A laser scanner stands in an open slot round a cleaning robot's waist, and its foot passes down through a steel shelf. Circuit boards lie below. Splashes that land in the slot must not run down past the scanner.

Requirements, measured from the scanner's axis:
- the scanner's foot is 62 mm square with 5 mm corners;
- the shelf is 3 mm thick, and its opening is 66 mm square with 6 mm corners;
- the scanner is lowered in from above and must lift out again for service;
- under the shelf, the two legs of the scanner's bracket stand 77 mm apart, inside to inside;
- no load beyond the water itself, and nothing may push the scanner out of level;
- 300 a year.

There is a 2 mm gap all round to close, with almost no force allowed on the scanner. A flat ring of soft closed-cell foam does this: it soaks up no water and yields as the foot passes. It is laser-cut from 3 mm sheet, so it needs no tool.

The opening in the ring is 59.8 mm square, 1.1 mm smaller than the foot on each side, so the foam grips the foot all round. The outside is 74 mm square. That laps the shelf by 4 mm beyond the edge of its opening, enough for a band of adhesive, and leaves 1.5 mm to each bracket leg. The corners follow the foot's, so the grip is even there too.

The ring is stuck under the shelf, where it stays put when the scanner is lifted out.

The part in build123d (millimetres):

```python
"""Lidar seal. Under the shelf, tight round the lidar's foot: it keeps splashes in the slot off the boards."""

from build123d import *

UP = (0, 0, 1)
CUT = Mode.SUBTRACT
HEAVY = 3
LIDAR_BASE = (62, 30)


def outline(points):
    """A face through corners (x, y), or (x, y, radius) where a corner is round."""
    with BuildSketch() as sketch:
        Polygon(*[p[:2] for p in points], align=None)
        for x, y, radius in [p for p in points if len(p) > 2 and p[2] > 0]:
            fillet(sketch.vertices().sort_by_distance((x, y, 0))[0], radius)
    face = sketch.face()
    return face if face.normal_at().Z > 0 else -face


def oblong(x0, x1, y0, y1, radius=0):
    return outline([(x0, y0, radius), (x1, y0, radius), (x1, y1, radius), (x0, y1, radius)])


def upward(face, z0, z1, mode=Mode.ADD):
    extrude(Plane.XY.offset(z0) * face, z1 - z0, UP, mode=mode)


with BuildPart() as part:
    for grown, mode in ((6, Mode.ADD), (-1.1, CUT)):
        upward(oblong(*(way * (LIDAR_BASE[0] / 2 + grown) for way in (-1, 1, -1, 1)), 5 + grown), 0, HEAVY, mode)

result = part.part
```
